Insulate the slots of a stator so that coil wire never touches the core. There are twelve slots per motor, 36,000 a year.

The core is 70 mm long. Each slot lies between two teeth 30 degrees apart, each 9 mm wide. Its flanks run parallel to the teeth from 36.7 to 49.8 mm along the tooth axis. The floor is square to each tooth and so forms a shallow V, deepest along the middle. At the inner end, lips close the slot to a mouth 3.6 mm wide, through which a 2.8 mm winding needle must pass.

At both ends of the core the insulation must give at least 2.5 mm of creepage from wire to iron, and it also locates 9 mm wide end caps on the teeth. The winding runs from a 200 V amplifier, is varnished, and may reach 130 °C.

Separate strips for flank and floor would leave seams beside the wire, so one piece covers the slot from lip to lip. It is PET film 0.35 mm thick, cut with a steel-rule die and folded hot.

Five folds follow the slot: one at the middle of the floor, two at its outer corners and two where the lips begin. The film ends at the mouth and leaves all 3.6 mm open for the needle.

The liner is 75 mm long and stands 2.5 mm out of the core at each end. With the film's own thickness, the path from wire to iron is about 2.8 mm. The same cuffs stand along the flanks of each tooth and hold the end caps sideways. PET sets the 130 °C limit of the winding; a hotter motor would need another film.

The model, in build123d:

```python
"""Slot liner. Lines a whole slot, from lip to lip, in one piece. It is built in the slot that follows a tooth on the x axis."""

from math import cos, radians, sin
from build123d import *

TEETH = 12
STATOR_BORE = 70.5
STACK_L = 70
TOOTH_W = 9
SLOT_IN = 36.7
SLOT_OUT = 49.8
SLOT_MOUTH = 3.6  # passes a winding needle 2.8 wide; the lane between two finished coils is 3.4
LINER_T, CUFF = 0.35, 2.5  # the liner stands out of the stack by its cuff: 2.8 of creepage from wire to iron
COIL_L = STACK_L + 2 * CUFF


def polar(r, angle, across=0):
    """The point at radius r and that angle, moved sideways by across."""
    a = radians(angle)
    return (r * cos(a) - across * sin(a), r * sin(a) + across * cos(a))


def slot_corners(angle):
    """The outline of the slot that follows the tooth at that angle; its mouth reaches into the bore."""
    half = 180 / TEETH
    lip = (SLOT_IN - SLOT_MOUTH / 2 * sin(radians(half))) / cos(radians(half))
    flanks = [[polar(STATOR_BORE / 2 - 1, angle + half, -side * SLOT_MOUTH / 2), polar(lip, angle + half, -side * SLOT_MOUTH / 2),
               polar(SLOT_IN, tooth, side * TOOTH_W / 2), polar(SLOT_OUT, tooth, side * TOOTH_W / 2)]
              for tooth, side in ((angle, 1), (angle + 2 * half, -1))]
    return [*flanks[0], polar(SLOT_OUT / cos(radians(half)), angle + half), *flanks[1][::-1]]


half = 180 / TEETH
with BuildPart() as liner:
    with BuildSketch() as section:
        Polygon(polar(SLOT_IN / cos(radians(half)), half), *slot_corners(0)[2:-2], align=None)
        fillet(section.vertices(), 2 * LINER_T)
        offset(amount=-LINER_T, mode=Mode.SUBTRACT)
        with PolarLocations(SLOT_IN, 1, half):
            Rectangle(6, SLOT_MOUTH, mode=Mode.SUBTRACT)
    extrude(amount=COIL_L / 2, both=True)

result = liner.part
```
